A robot arm that reaches 1,800 mm stands on a pedestal inside a control cabinet. The part wanted is the column between the pedestal's two welded end plates, the lower 360 mm square, the upper 260 mm square, with 967 mm between their facing sides. Four welded gussets, 90° apart, brace its foot up to 220 mm. The arm loads it with up to 1,500 N m of bending, and its sway shows at the gripper, where it should stay under 0.5 mm. A 5-litre air receiver, an earth stud and a hose clamp are to be fixed to the column's sides. Yearly need: 200.

Sway decides here, not strength. I take square box tube, 200 × 200 × 8, in S235. Its second moment of area is about 36 million mm⁴, so 1,500 N m over 967 mm tilts the top by 0.19 thousandths of a radian. At 1,800 mm that is 0.34 mm. A 160 mm tube of the same wall would tilt about twice as far and miss the limit. The stress is only about 4 MPa.

A round tube would do for the bending, but studs, receiver strap and clamp all want a flat face, and the square gives four. At 200 mm the tube also leaves 30 mm of the upper plate around it for the weld.

The piece is a plain saw cut with square ends. Holes and threads are left to the end plates, which are machined after welding.

The part in OpenSCAD (millimetres):

```openscad
// Pedestal column.

$fn = 96;

DECK = 130;
TOP = 1150;
SKIN = 2;
COLUMN = 200;  // pedestal
COLUMN_WALL = 8;
COLUMN_R = 16;
PLATE_T = 22;
ROOF_GAP = 7;  // 10 mm foam, squeezed between pedestal and roof, takes up the welded shell's scatter
PEDESTAL_TOP = TOP - SKIN - ROOF_GAP;
COLUMN_L = PEDESTAL_TOP - DECK - 2 * PLATE_T;

module rounded_square(size, r) {
    offset(r = r)
        square(size - 2 * r, center = true);
}

module tube(size, wall, r, length) {
    linear_extrude(height = length)
        difference() {
            rounded_square(size, r);
            rounded_square(size - 2 * wall, r - wall);
        }
}

tube(COLUMN, COLUMN_WALL, COLUMN_R, COLUMN_L);
```
